Close the front of a robot hand's palm, just under its four bending fingers. Datum: x out from the frame's front face, y from the hand's middle, z up from the cover's lower edge.

- Frame: M2 threads at y ±21.5, z 4.5.
- Finger axes: x −10; y −32.25, −10.75, 10.75, 32.25; z 20, 29, 33.5, 29. A bent finger comes down to about 9 mm under its axis, and to 9.15 mm when it is also swung 10° aside.
- Moving rods behind reach x 1. Three screw heads on the frame, at (y, z) −10.75, 4; 10.75, 8.5; 32.25, 4, reach x 2.
- The outside continues the palm shell below, 96 mm wide with its front at x 8.5. The back shell meets it at x −8.
- A soft pad crosses the lower edge, sunk 0.5 mm, within a curve through (y, z) 39, 0; 35, 13; 20, 17.5; 2, 18; −15, 13; −31, 4.

A fingertip may press on it with 20 N. Dry, visible, premium; 300 a year.

The bent fingers set the upper edge. A straight edge low enough for the little finger would leave the other knuckles bare, so the rim steps: it lies 9.65 mm under each axis, at z 10.35, 19.35, 23.85 and 19.35, with 55° ramps between. A bent finger swung aside passes with 0.5 mm to spare. Steps at 9.25 mm would leave it 0.1 mm, and lost wax holds only about 0.2 mm, before paint.

The outside is a free curve with a hollow back. I cast it in A356 by lost wax, since 300 a year would not pay for a die-casting tool, and paint it.

- The front wall runs from x 3 to the outer skin, about 5 mm thick, so it clears the rods by 2 mm and the screw heads by 1 mm, and gives the rim a solid look. A 36° bevel starts at x 6.
- The side walls thin from 2.4 mm at the lower edge to about 1.5 mm at the top.
- Two 4.6 mm bosses bridge the 3 mm to the frame. Their countersunk M2 heads lie below the pad's seat, so the pad hides them.
- Through the brief's points alone, the pad's curve would reach z 9.7 near y −23, beside the little finger's step, and the pad's seat would break out through the bevel by about 0.7 mm. So I lead the curve through (y, z) −23, 7.5 as well, where it still covers the screw, and through −4, 16.3, which keeps it from bulging toward the ring finger's step. That leaves about 0.8 mm of metal between seat and bevel. I ask the designers of the pad and of the palm shell to add the same two points.

The part in CadQuery (millimetres):

```python
"""Knuckle cover, drawn in the hand's own frame: the brief's x 0 is x 11 here, its z 0 is z 175, and y is the same."""

import math
import cadquery as cq

CLEAR = {1.6: 1.8, 2: 2.4, 3: 3.4}
BASE_H = 15
PLATE_T = 5
PEDESTAL_Z = BASE_H + PLATE_T
PEDESTAL_DECK = 10
ADAPTER_H = 15
WRIST_Z = PEDESTAL_Z + PEDESTAL_DECK + ADAPTER_H
PALM_ROWS = ((72, 31.85, -31.85, 31.85, 2, 2, 0, 0), (91, 31.85, -31.85, 31.85, 2, 2, 0, 0), (99, 35.5, -29.5, 30, 2.1, 2.1, 0.03, 0.5),
             (106, 41.5, -26, 26.5, 2.4, 2.4, 0.13, 1.5), (114, 46, -23.5, 24, 2.9, 2.9, 0.24, 2.5),
             (126, 48.8, -22.5, 23, 3.5, 3.2, 0.29, 2.5), (142, 49.75, -22.5, 22.5, 3.8, 3.4, 0.27, 2.5),
             (160, 49, -21, 21, 4, 3.7, 0.15, 2.5), (178, 47.8, -18.5, 19.5, 4.4, 5, 0.04, 2.5),
             (196, 47.2, -15, 19, 5, 7, 0, 2.5), (216, 46.9, -12, 18.5, 5, 8, 0, 2.5))
SEAM_X = 3
SEAM_Z = 175
KNUCKLE_RIM_X, KNUCKLE_RIM_Y, KNUCKLE_RIM_DROP, KNUCKLE_RAMP = 14, 45.6, 9.65, 55  # inside of the thick rim, its steps under the knuckles' axes, and the slope between them
KNUCKLE_FACET_X, KNUCKLE_FACET, KNUCKLE_SIDE_ZS = 17, 36, (195, 200)  # where the rim's facet starts, its slope, and the tops of the side walls
PAD_SINK = 0.5
PALM_PAD = [(-29, 107), (-21, 113), (-20, 128), (-14, 146), (2, 154.5), (22, 155), (35, 160), (39, 175), (35, 188),
            (20, 192.5), (2, 193), (-4, 191.3), (-15, 188), (-23, 182.5), (-31, 179), (-38, 165), (-40, 140), (-37, 116)]  # the points at y -4 and -23 keep the seat clear of the rim's bevel
KNUCKLE_SCREWS = [(-21.5, 179.5), (21.5, 179.5)]
FRONT_SCREW_X = 16.3
FRAME_FRONT = 11
KNUCKLE_Z = WRIST_Z + 163.5
FINGER_PITCH = 21.5
FINGERS = {"little": (-1.5 * FINGER_PITCH, KNUCKLE_Z - 13.5, -9), "ring": (-0.5 * FINGER_PITCH, KNUCKLE_Z - 4.5, -4),
           "middle": (0.5 * FINGER_PITCH, KNUCKLE_Z, 2), "index": (1.5 * FINGER_PITCH, KNUCKLE_Z - 4.5, 9)}


def countersink(at, d, depth):
    """The seat and clearance hole of an ISO 10642 screw whose head lies at that point and looks along x."""
    head, shank = 1.15 * d, CLEAR[d] / 2
    return (
        cq.Workplane("XY", origin=at)
        .polyline([(-depth, 0), (-depth, shank), (shank - 1.12 * d, shank), (head - 1.12 * d, head), (6, head), (6, 0)])
        .close()
        .revolve(360, (0, 0, 0), (1, 0, 0))
    )


def blend(rows, count):
    """Rows at even steps, on curves that pass through the given ones and never overshoot them."""
    steps = [math.hypot(b[0] - a[0], max(abs(v - u) for u, v in zip(a[1:4], b[1:4]))) for a, b in zip(rows, rows[1:])]
    starts = [sum(steps[:k]) for k in range(len(steps))]
    rates = [[(v - u) / h for u, v in zip(a, b)] for a, b, h in zip(rows, rows[1:], steps)]
    slopes = [rates[0], *([2 * p * q / (p + q) if p * q > 0 else 0 for p, q in zip(a, b)] for a, b in zip(rates, rates[1:])), rates[-1]]
    for i in range(count):
        run = i * sum(steps) / (count - 1)
        k = max(j for j, start in enumerate(starts) if start <= run)
        t, h = (run - starts[k]) / steps[k], steps[k]
        yield [(1 + 2 * t) * (1 - t) ** 2 * a + t * (1 - t) ** 2 * h * p + t * t * (3 - 2 * t) * b + t * t * (t - 1) * h * q
               for a, b, p, q in zip(rows[k], rows[k + 1], slopes[k], slopes[k + 1])]


def skin(rows, grow=0.0, count=14, around=36):
    """The smooth body through the rows, grown or shrunk square to its surface."""
    rings = []
    for z, half, back, front, full_back, full_front, rise, mid in blend(rows, count):
        rings.append([])
        for k in range(around):
            angle = math.radians(180 + (k + 0.5) * 360 / around)
            c, s = math.cos(angle), math.sin(angle)
            full = full_front if c > 0 else full_back
            c, s = (v / (abs(c) ** full + abs(s) ** full) ** (1 / full) for v in (c, s))
            depth = (front - mid) * (1 - rise * math.sin(0.8 * math.pi * s)) if c > 0 else mid - back
            rings[-1].append(cq.Vector(mid + depth * c, half * s, z))
    sections = []
    for i, ring in enumerate(rings):
        points = []
        for k, point in enumerate(ring):
            normal = (ring[(k + 1) % around] - ring[k - 1]).cross(rings[min(i + 1, count - 1)][k] - rings[max(i - 1, 0)][k]).normalized()
            points.append(point + cq.Vector(normal.x, normal.y, 0) * (grow / max(1 - normal.z ** 2, 0.3)))
        edge = cq.Edge.makeSpline(points, periodic=True, parameters=list(range(around + 1)))
        sections.append(cq.Wire.assembleEdges([edge]))
    return cq.Workplane(obj=cq.Solid.makeLoft(sections))


def palm_skin(grow=0.0):
    return skin(PALM_ROWS, grow, 26)


def palm_pad_room(floor):
    return (
        cq.Workplane("YZ", origin=(SEAM_X, 0, 0))
        .spline(PALM_PAD, periodic=True, makeWire=True)
        .extrude(40 - SEAM_X)
        .cut(palm_skin(floor))
    )


def knuckle_rim():
    """The cover seen from the palm: a step under each finger, as high as the fully bent finger lets it be, and ramps between the steps."""
    levels = [KNUCKLE_SIDE_ZS[0], *(z - KNUCKLE_RIM_DROP for _, z, _ in FINGERS.values()), KNUCKLE_SIDE_ZS[1]]
    corners = [(55, SEAM_Z - 20), (-55, SEAM_Z - 20), (-55, levels[0])]
    for k, (left, right) in enumerate(zip(levels, levels[1:])):
        way = math.copysign(1, right - left)
        foot = (k - 2) * FINGER_PITCH - way
        head = foot + (right - left) / math.tan(math.radians(KNUCKLE_RAMP if 0 < k < 4 else 66))
        corners += [(min(foot, head), left), (max(foot, head), right)]
    corners += [(55, levels[-1]), corners[0]]
    return cq.Sketch().polygon(corners).vertices("not (<X or >X)").fillet(2.1).reset()


cover = cq.Workplane("YZ", origin=(SEAM_X, 0, 0)).placeSketch(knuckle_rim()).extrude(KNUCKLE_FACET_X - SEAM_X)

slope = cq.Vector(1, 0, -math.tan(math.radians(KNUCKLE_FACET)))
rim = cover.faces(">X").val()
cover = cover.union(cq.Workplane(obj=cq.Solid.extrudeLinear(rim, slope * 5)))

cover = cover.cut(cq.Workplane("XY").box(30, 120, SEAM_Z, centered=(False, True, False)))
cover = cover.cut(
    cq.Workplane("XY", origin=(0, 0, SEAM_Z))
    .box(KNUCKLE_RIM_X, 2 * KNUCKLE_RIM_Y, 220 - SEAM_Z, centered=(False, True, False))
    .edges("|Z and >X")
    .fillet(3.2)
)

for y, z in KNUCKLE_SCREWS:
    boss = cq.Workplane("YZ", origin=(FRAME_FRONT, y, z)).circle(4.6 / 2).extrude(KNUCKLE_RIM_X - FRAME_FRONT)
    cover = cover.union(boss).cut(countersink((FRONT_SCREW_X, y, z), 2, 8))

cover = cover.intersect(palm_skin()).cut(palm_pad_room(-PAD_SINK))

result = cover
```
